Design the rotating column of a heavy six-axis robot, 400 a year. Datum: base axis at floor level, x forward, z up.

- Base gear, below: flange seat at z 540 facing down, 470 spigot, 24 M16 on a 514 circle. Its motor: seat at z 825 facing up.
- Shoulder gear, the same type: axis along y at x 500, z 1,045, seat at y −172 facing −y. Its motor: seat at y 113 facing +y.
- Both motors: 180 spigot, four M12 on a 215 circle.
- Counterbalance pin, 55 diameter, along y at x −327, z 933, from a face at y −353. It pulls up to 84 kN toward the shoulder, at y −410.
- A fixed drum, 894 across, ends at z 530 and must be covered. Two 54 mm conduits come up out of it.
- The link arm turns on the shoulder gear, with its inner face at y −238.
- Two mastering gauges, M10 with a 14 mm hexagon, are seated 41 mm off what they feel: the link arm's face at x 354, z 1,358, and the drum's edge at x 256, y 365.
- Three conduit clamps, each on two M8 screws 68 mm apart: at (−150, −326, 655) facing −y, at (−396, 135, 586) facing up and at (231, 276, 552) facing down.

Shoulder torque peaks at 22.5 kNm, and at 53 kNm in a crash. Each gear stands in its own oil. Our mills can take the piece.

The column joins two gears at right angles and holds oil round both, so closed shells suit it better than ribs. I cast it in ductile iron, on its side with cores, with walls of 18 mm. A dome of 340 mm radius covers the base gear, a drum-shaped shoulder of about 326 mm holds the other, and a hollow neck joins them. The shoulder's own wall keeps the two oils apart.

The counterbalance pulls well outside the dome: 84 kN at 147 mm from the horn's middle twists it and bends it sideways, with 12 kNm in all. The horn is therefore a cored box, and a hollow cone, widening from 60 to 250 mm, spreads its root over the dome.

Solid motor pads would freeze late and leave voids. They are cored from behind to an 18 mm flange, with a boss at each screw.

A round table ends 3 mm above the drum, with a slot for the conduits. Seats are milled, and holes are drilled in a jig.

The gauge over the drum sits close against the table's edge. Its hexagon reaches in to a radius of 437.5 mm as it turns, and the plain edge, at 438.9, would stand 1.4 mm in its way. Edge and seat are therefore spot-faced together, 36 mm across round that gauge's hole, down to z 571.

CAD program (CadQuery, mm):

```python
"""Column."""

import math
import cadquery as cq

X, Y, Z = cq.Vector(1, 0, 0), cq.Vector(0, 1, 0), cq.Vector(0, 0, 1)


def facing(at, way, across=None):
    """The plane through a point that looks along way, with its x axis along across."""
    way = cq.Vector(way).normalized()
    across = cq.Vector(across) if across is not None else (Y if abs(way.x) > 0.7 else X)
    return cq.Plane(cq.Vector(at), across - way * across.dot(way), way)


def raised(plane, height):
    return cq.Plane(plane.origin + plane.zDir * height, plane.xDir, plane.zDir)


def polar(radius, angle):
    return radius * math.cos(math.radians(angle)), radius * math.sin(math.radians(angle))


def circle_of(radius, count, first=0):
    return [polar(radius, first + 360 * k / count) for k in range(count)]


def fan_of(radius, count, step, middle):
    return [polar(radius, middle + step * (k - (count - 1) / 2)) for k in range(count)]


def corners_of(half_x, half_y):
    return [(half_x, half_y), (-half_x, half_y), (-half_x, -half_y), (half_x, -half_y)]


def on(plane, points, height=0):
    """Points of a plane, in the coordinates of the piece."""
    return [plane.toWorldCoords((x, y, height)) for x, y in points]


def side(y):
    """The plane at y that is seen from -y: its x and y are the piece's x and z."""
    return facing((0, y, 0), -Y)


SHOULDER_X, SHOULDER_Z = 500, 1045
PITCH = {3: 0.5, 5: 0.8, 6: 1, 8: 1.25, 10: 1.5, 12: 1.75, 14: 1.5, 16: 2, 20: 2.5, 22: 1.5, 24: 3, 63: 1.5}  # M14, M22 and M63 are fine, for ports
STOCK = 3  # on the machined faces of castings
SHEET = 3.04
LEAD_IN = 0.8


def drilled(points, way, d, depth, through=True):
    """Holes as (at, way, d, depth, tap, tap_depth, through)."""
    return [(p, way, d, depth, 0, 0, through) for p in points]


def tapped(points, way, size, length, through=False):
    """Tapped holes for screws that go in by length, or through a wall of that thickness."""
    thread = length if through else length + 1.5 * PITCH[size]
    return [(p, way, round(size - PITCH[size] + 0.001, 1), thread if through else thread + 2 * PITCH[size], size, thread, through) for p in points]


def faced(plane, outer):
    """A round cut down from a plane, as (plane, outer, depth, wall); wall: "bore", or None for a face."""
    return raised(plane, STOCK), outer, STOCK, None


def bored(plane, d, depth):
    return plane, d, depth, "bore"


# cycloidal reducer
MAIN_CASE, MAIN_FLANGE, MAIN_FLANGE_Z = 235, 280, (25, 60)
MAIN_CASE_HOLES = circle_of(257, 24, 7.5)
BIG_SPIGOT, BIG_HOLES = 180, circle_of(107.5, 4, 45)  # for A1; the motor of A2 is longer, on the same flange
LINK_FACE_Y, LINK_INNER = -232, -238  # the A2 gear's output, which carries the link arm, and the arm's inner face
A1_OUT = facing((0, 0, 480), Z)
A2_CASE = facing((SHOULDER_X, LINK_FACE_Y, SHOULDER_Z), Y)
MAIN_MOTOR_AT = 345
GAUGE_THREAD = (10, 12)
GAUGE_REACH = 41
GAUGE_BOSS = 30


def gauge_hole(seat):
    """A short thread in a hole that goes on right through the wall."""
    return [(at, way, d, GAUGE_REACH, tap, tap_depth, through)
            for at, way, d, depth, tap, tap_depth, through in tapped([seat.origin], -seat.zDir, *GAUGE_THREAD)]


BAND_R = 444
DRUM_TOP = 530
DRUM_R = BAND_R + 0.1
LANES = (330, 390)
LOOP_ANGLES = (150, 50, -50)
CLAMP_SCREWS = [(-34, 0), (34, 0)]
A1_GAUGE = facing((*polar(DRUM_R + SHEET / 2, 55), DRUM_TOP + GAUGE_REACH), Z, polar(1, 145))  # on the column's table, over a notch in the drum's edge
PIVOT = cq.Vector(-327, -410, 933)
HEAD_HALF = 55
PIVOT_STEM = 55
PIVOT_HALF = HEAD_HALF + 2
HORN_FACE_Y, PIVOT_SEAT = PIVOT.y + PIVOT_HALF, 82
COLUMN_WALL, TABLE_R, TABLE_Z, DOME_R, DOME_TOP, SHOULDER_R, SHOULDER_Y = 18, 447, (533, 580), 340, 820, 326, (-234, 108)
DOME_CORNER, SHOULDER_CORNER = 170, 60
NECK = [(120, 565), (495, 565), (515, 740), (500, 1045), (205, 1140), (168, 800)]
NECK_Y, HORN_Y, HORN_R = (-136, 100), (-312, -215), 68
HORN_BACK_Y = HORN_Y[1] + 10  # the inner end of the pivot's boss
HORN = [(-40, 600), (-110, 600, 20), (-412, 884, 40), (-385, 985, 40), (-300, 985, 60), (-120, 830, 60), (-40, 800)]
HORN_WEB = [(-160, 700, 14), (-300, 835, 14), (-245, 880, 14), (-160, 815, 14)]
HORN_ROOM, HORN_ROOM_Y = [(-105, 630, 10), (-370, 876, 10), (-256, 917, 10), (-105, 787, 10)], (-267, -237)  # the horn is a box, cored from inside the dome
STAY, STAY_R, STAY_WALL = (cq.Vector(-305, -255, 875), cq.Vector(-170, -140, 690)), (30, 125), 24  # a hollow cone on the horn's inner side: ends, radii, wall
HOSE_SLOT = (348, 432, 66, 142)  # radii and angles of the harness's way up through the table
TABLE_UNDER, TABLE_PAD = 552, facing((-396, 135, TABLE_Z[1] + 6), Z, polar(1, 232))  # the pad carries a conduit's holder
TABLE_CLAMP = facing((*polar(sum(LANES) / 2, LOOP_ANGLES[1]), TABLE_UNDER), -Z, polar(1, LOOP_ANGLES[1] + 90))
RIDGE, RIDGE_Y = (27, 72, 9), (-190, -70)  # the raised band on the shoulder: angles of its step and of where it runs out, height
A2_GAUGE = facing((SHOULDER_X + polar(345, 115)[0], LINK_INNER + GAUGE_REACH, SHOULDER_Z + polar(345, 115)[1]), Y, (polar(1, 115)[0], 0, polar(1, 115)[1]))
COLUMN_CLAMP = facing((-150, -326, 655), -Y)
FILLER = cq.Vector(112, -282, 785)
DOME_DRAIN = facing((-DOME_R - 2, 0, 604), -X)  # for the oil that stands round the A1 gear's case
A1_SEAT, A2_SEAT = facing(on(A1_OUT, [(0, 0)], MAIN_FLANGE_Z[1])[0], -Z), facing(on(A2_CASE, [(0, 0)], MAIN_FLANGE_Z[1])[0], -Y)
A1_MOTOR, A2_MOTOR = raised(A1_OUT, MAIN_MOTOR_AT), raised(A2_CASE, MAIN_MOTOR_AT)
HORN_FACE = facing((PIVOT.x, HORN_FACE_Y, PIVOT.z), -Y)
SHOULDER_CENTRE, DRAIN_WAY = cq.Vector(SHOULDER_X, 0, SHOULDER_Z), cq.Vector(polar(1, -80)[0], 0, polar(1, -80)[1])
A2_PORTS = [facing(SHOULDER_CENTRE + cq.Vector(185, SHOULDER_Y[1], -65), Y), facing(SHOULDER_CENTRE + DRAIN_WAY * (SHOULDER_R + 1), DRAIN_WAY, Y)]  # filler, at the oil's level, and drain
SEAT_DEPTH, PAD_R, PAD_DEPTH = 50, 145, 32
PAD_ROOM_R, PAD_FLANGE, PAD_BOSS = 129, 18, 26  # a motor's pad is cored out from behind, down to a flange with a boss for each screw
PIVOT_BORE = bored(HORN_FACE, PIVOT_STEM, PIVOT_SEAT + 3)
COLUMN_RINGS = [
    *[r for seat in (A1_SEAT, A2_SEAT) for r in (faced(seat, 2 * MAIN_FLANGE + 8), bored(seat, 2 * MAIN_CASE, SEAT_DEPTH))],
    *[r for pad in (A1_MOTOR, A2_MOTOR) for r in (faced(pad, 2 * PAD_R + 6), bored(pad, BIG_SPIGOT, PAD_DEPTH))],
    faced(HORN_FACE, 2 * HORN_R + 8),
    (raised(A1_GAUGE, 10), GAUGE_BOSS + 6, 10, None)]  # the gauge's seat, and the table's edge beside it, which would stop its hexagon
COLUMN_HOLES = [
    *tapped(on(A1_OUT, MAIN_CASE_HOLES, MAIN_FLANGE_Z[1]), Z, 16, 25), *tapped(on(A2_CASE, MAIN_CASE_HOLES, MAIN_FLANGE_Z[1]), Y, 16, 25),
    *tapped(on(A1_MOTOR, BIG_HOLES), -Z, 12, 20), *tapped(on(A2_MOTOR, BIG_HOLES), -Y, 12, 20),
    *[h for seat in (COLUMN_CLAMP, TABLE_CLAMP, TABLE_PAD) for h in tapped(on(seat, CLAMP_SCREWS), -seat.zDir, 8, 13)], *gauge_hole(A1_GAUGE), *gauge_hole(A2_GAUGE),
    *tapped([FILLER], -Z, 22, 12), *drilled([FILLER], -Z, 14, 90, False), *[h for port in A2_PORTS for h in tapped([port.origin], -port.zDir, 22, COLUMN_WALL + 5, True)],
    *tapped([DOME_DRAIN.origin], X, 14, COLUMN_WALL + 5, True)]
COLUMN_FIXING = drilled(on(cq.Plane.XY(), [polar(405, a) for a in (-75, 60, 200)], TABLE_Z[1] + 20), -Z, 8, 70)  # for the screws that hold the casting while it is milled


def outline(points):
    """A sketch through corners (x, y); a third number rounds that corner, or bevels it if negative."""
    turn = sum(a[0] * b[1] - b[0] * a[1] for a, b in zip(points, [*points[1:], points[0]]))
    corners = [p[:2] for p in (points if turn > 0 else points[::-1])]
    sketch = cq.Sketch().polygon([*corners, corners[0]]).reset()
    for p in points:
        if len(p) > 2:
            corner = sketch.vertices(cq.selectors.NearestToPointSelector((p[0], p[1], 0)))
            sketch = (corner.fillet(p[2]) if p[2] > 0 else corner.chamfer(-p[2])).reset()
    return sketch


def sector(inner, outer, first, last, start, end, corner):
    """A block between two radii and two angles, from one height to another, with round corners."""
    middle = (first + last) / 2
    return (
        cq.Workplane("XY", origin=(0, 0, start))
        .moveTo(*polar(outer, first))
        .threePointArc(polar(outer, middle), polar(outer, last))
        .lineTo(*polar(inner, last))
        .threePointArc(polar(inner, middle), polar(inner, first))
        .close()
        .extrude(end - start)
        .edges("|Z")
        .fillet(corner)
    )


def oblong(width, height, corner, at=(0, 0)):
    return outline([(at[0] + x, at[1] + y, corner) for x, y in corners_of(width / 2, height / 2)])


def turned(profile, plane=cq.Plane.XY()):
    """Revolves a profile of (radius, height) about the plane's z axis."""
    upright = cq.Plane(plane.origin, plane.xDir, -plane.yDir)
    return cq.Workplane(upright).placeSketch(outline(profile)).revolve(360, (0, 0, 0), (0, 1, 0))


def post(plane, d, start, end):
    return cq.Workplane(raised(plane, start)).circle(d / 2).extrude(end - start)


def slab(sketch, plane, start, end):
    return cq.Workplane(raised(plane, start)).placeSketch(sketch).extrude(end - start)


def across(sketch, y0, y1):
    """Extrudes a sketch of (x, z) from y0 to y1."""
    return slab(sketch, side(0), -y0, -y1)


def drill(body, holes):
    tools = []
    for at, way, d, depth, tap, tap_depth, through in holes:
        r = d / 2
        mouth = [(tap / 2, -0.5), (tap / 2, tap_depth + 0.5 * through)] if tap else [(r, -0.5)]
        rest = [] if tap and through else [(r, tap_depth)] * bool(tap) + [(r, depth + 0.5 * through)]
        rim = [(0, -0.5), *mouth, *rest, (0, depth + (0.5 if through else 0.6 * r))]
        tools.append(turned(rim, facing(at, way)).val())
    return cq.Workplane(obj=body.val().cut(*tools).clean())


def machine(body, rings):
    for plane, d, depth, wall in rings:
        outer, top = d / 2, 0.5
        if wall == "bore":
            profile = [(0, -depth), (outer, -depth), (outer, -LEAD_IN), (outer + LEAD_IN, 0), (0, 0)]
        else:
            profile = [(0, -depth), (outer, -depth), (outer, top), (0, top)]
        body = body.cut(turned(profile, plane))
    return body


def drafted(sketch, y0, y1, edge):
    """A body from a sketch of (x, z), drawn both ways from the parting at y = 0, with round edges."""
    front = cq.Workplane("XZ").placeSketch(sketch).extrude(-y0, taper=1.2)
    back = cq.Workplane("XZ").placeSketch(sketch).extrude(y1, taper=1.2).mirror("XZ")
    return front.union(back).faces("<Y or >Y").edges().fillet(edge)


SHOULDER = facing((SHOULDER_X, 0, SHOULDER_Z), Y)


def column_rooms(wall):
    """The hollows of dome, shoulder and neck, behind a wall of that thickness. The shoulder's wall keeps the oil of A2 from that of A1."""
    neck = outline([(200, 582 + wall, 20), (493 - wall, 582 + wall, 20), (508 - wall, 800), (400, 1045), (203 + wall, 1045), (174 + wall, 790)])
    rooms = across(neck, NECK_Y[0] + wall, NECK_Y[1] - wall).cut(
        post(SHOULDER, 2 * (SHOULDER_R - 3 - 2 * (COLUMN_WALL - wall)), NECK_Y[0], NECK_Y[1]))
    for plane, seat, r, top, corner, facets in ((cq.Plane.XY(), A1_SEAT.origin.z, DOME_R, DOME_TOP, DOME_CORNER, 6), (SHOULDER, A2_SEAT.origin.y, SHOULDER_R - 3, SHOULDER_Y[1], SHOULDER_CORNER, 3)):
        floor, bend = seat + SEAT_DEPTH - COLUMN_WALL + wall, fan_of(corner - wall, facets + 1, 90 / facets, 45)
        rooms = rooms.union(turned([(0, floor), (r - wall, floor, -8), *[(r - corner + u, top - corner + v) for u, v in bend], (0, top - wall)], plane))
    return rooms


def ridge():
    """Rises out of the shoulder's round toward its step."""
    (step, end, high), r = RIDGE, SHOULDER_R - 2
    return (
        cq.Workplane("XZ", origin=(SHOULDER_X, RIDGE_Y[0], SHOULDER_Z))
        .moveTo(*polar(r + high, step))
        .threePointArc(polar(r + 0.6 * high, (step + end) / 2), polar(r - 3, end))
        .lineTo(*polar(r - 40, (step + end) / 2))
        .lineTo(*polar(r - 4, step - 3))
        .close()
        .extrude(RIDGE_Y[0] - RIDGE_Y[1])
    )


def column_casting():
    seat_z, seat_y = A1_SEAT.origin.z - STOCK, A2_SEAT.origin.y - STOCK
    column = turned([(0, seat_z), (MAIN_FLANGE + 2, seat_z), (MAIN_FLANGE + 14, TABLE_UNDER), (TABLE_R - 24, TABLE_UNDER, -4), (TABLE_R - 20, TABLE_Z[0]), (TABLE_R, TABLE_Z[0], -2), (TABLE_R, 556), (TABLE_R - 7, 560),
                     (TABLE_R - 9, TABLE_Z[1], 6), (DOME_R, TABLE_Z[1] + 4, 20), (DOME_R, DOME_TOP, DOME_CORNER), (0, DOME_TOP)])  # table and dome over the A1 gear
    column = column.union(turned([(0, seat_y), (MAIN_FLANGE + 10, seat_y, -3), (MAIN_FLANGE + 16, SHOULDER_Y[0], -2), (SHOULDER_R - 5, SHOULDER_Y[0], 5), (SHOULDER_R - 1.2, -115, 15000), (SHOULDER_R + 1, 0),
                                  (SHOULDER_R - 2, SHOULDER_Y[1], SHOULDER_CORNER), (0, SHOULDER_Y[1])], SHOULDER))
    column = column.union(drafted(outline([(*p, 30) for p in NECK]), *NECK_Y, 22))
    column = column.union(turned([(0, 560), (270, 560, -6), (270, 598, 14), (0, 602)], facing((272, 0, 0), Z)))  # nose of the table
    rib = slab(outline([(-120, 575), (-330, 575), (-330, 592), (-222, 690), (-222, 760), (-120, 760)]), facing((0, 0, 0), X), -14, 14)
    column = column.union(rib.translate((0, 150, 0)).rotate((0, 0, 0), (0, 0, 1), -22).translate((352, -150, 0)))
    horn = across(outline(HORN), *HORN_Y).faces("|Y").edges().fillet(10)  # carries the counterbalance's pivot
    column = column.union(horn.cut(across(outline(HORN_WEB), HORN_Y[0], HORN_Y[0] + 22)))

    # the stay spreads the horn's root over the dome
    way = STAY[1] - STAY[0]
    stay, stay_room = [
        turned([(0, wall), (STAY_R[0] - wall / 2, wall), (STAY_R[1] - wall, way.Length), (0, way.Length)], facing(STAY[0], way, way.cross(Z)))
        for wall in (0, STAY_WALL)]
    column = column.union(stay).cut(stay_room)
    column = column.cut(across(outline(HORN_ROOM), *HORN_ROOM_Y))
    column = column.union(turned([(0, STOCK), (HORN_R - 2, STOCK), (HORN_R + 2, HORN_FACE_Y - HORN_BACK_Y, 8), (0, HORN_FACE_Y - HORN_BACK_Y)], HORN_FACE))
    column = column.cut(post(HORN_FACE, PIVOT_STEM - 2 * STOCK, HORN_FACE_Y - HORN_BACK_Y - 10, 10))
    column = column.union(slab(oblong(100, 50, 12), COLUMN_CLAMP, -90, 0))
    column = column.union(turned([(0, 0), (24, 0, 3), (30, -110), (0, -110)], facing(FILLER, Z)))  # oil filler of the A1 gear, which drains through the middle of its output, below
    column = column.union(ridge())
    column = column.union(slab(oblong(104, 52, 12), TABLE_PAD, -24, 0))
    column = column.union(slab(oblong(GAUGE_BOSS, GAUGE_BOSS + 10, 12, (0, 5)), A1_GAUGE, TABLE_Z[0] - A1_GAUGE.origin.z, STOCK))
    column = column.union(slab(oblong(GAUGE_BOSS + 20, GAUGE_BOSS, 12, (-10, 0)), A2_GAUGE, SHOULDER_Y[0] + 2 - A2_GAUGE.origin.y, 0))
    column = column.cut(column_rooms(COLUMN_WALL))
    for pad in (A1_MOTOR, A2_MOTOR):
        column = column.union(turned([(0, STOCK), (PAD_R - 2, STOCK), (PAD_R, -12), (0, -12)], pad))
        column = column.cut(turned([(0, -PAD_FLANGE), (PAD_ROOM_R, -PAD_FLANGE, 3), (PAD_ROOM_R + 1, -PAD_DEPTH), (0, -PAD_DEPTH)], pad))
        # two crossed bars through a motor's four screws, whose middle the pad's bore takes away
        for x, y in BIG_HOLES[:2]:
            bar = cq.Workplane(raised(pad, -PAD_DEPTH)).slot2D(2 * PAD_ROOM_R + 12, PAD_BOSS, math.degrees(math.atan2(y, x))).extrude(PAD_DEPTH)
            column = column.union(bar)
        column = column.cut(post(pad, BIG_SPIGOT - 2 * STOCK, -60, 10))
    for seat in (A1_SEAT, A2_SEAT):
        column = column.cut(post(seat, 2 * (MAIN_CASE - STOCK), -SEAT_DEPTH - 5, 10))
    return column.cut(sector(*HOSE_SLOT, TABLE_Z[0] - 5, TABLE_Z[1] + 30, 30))


column = machine(column_casting(), [*COLUMN_RINGS, PIVOT_BORE])
result = drill(column, COLUMN_HOLES + COLUMN_FIXING)
```
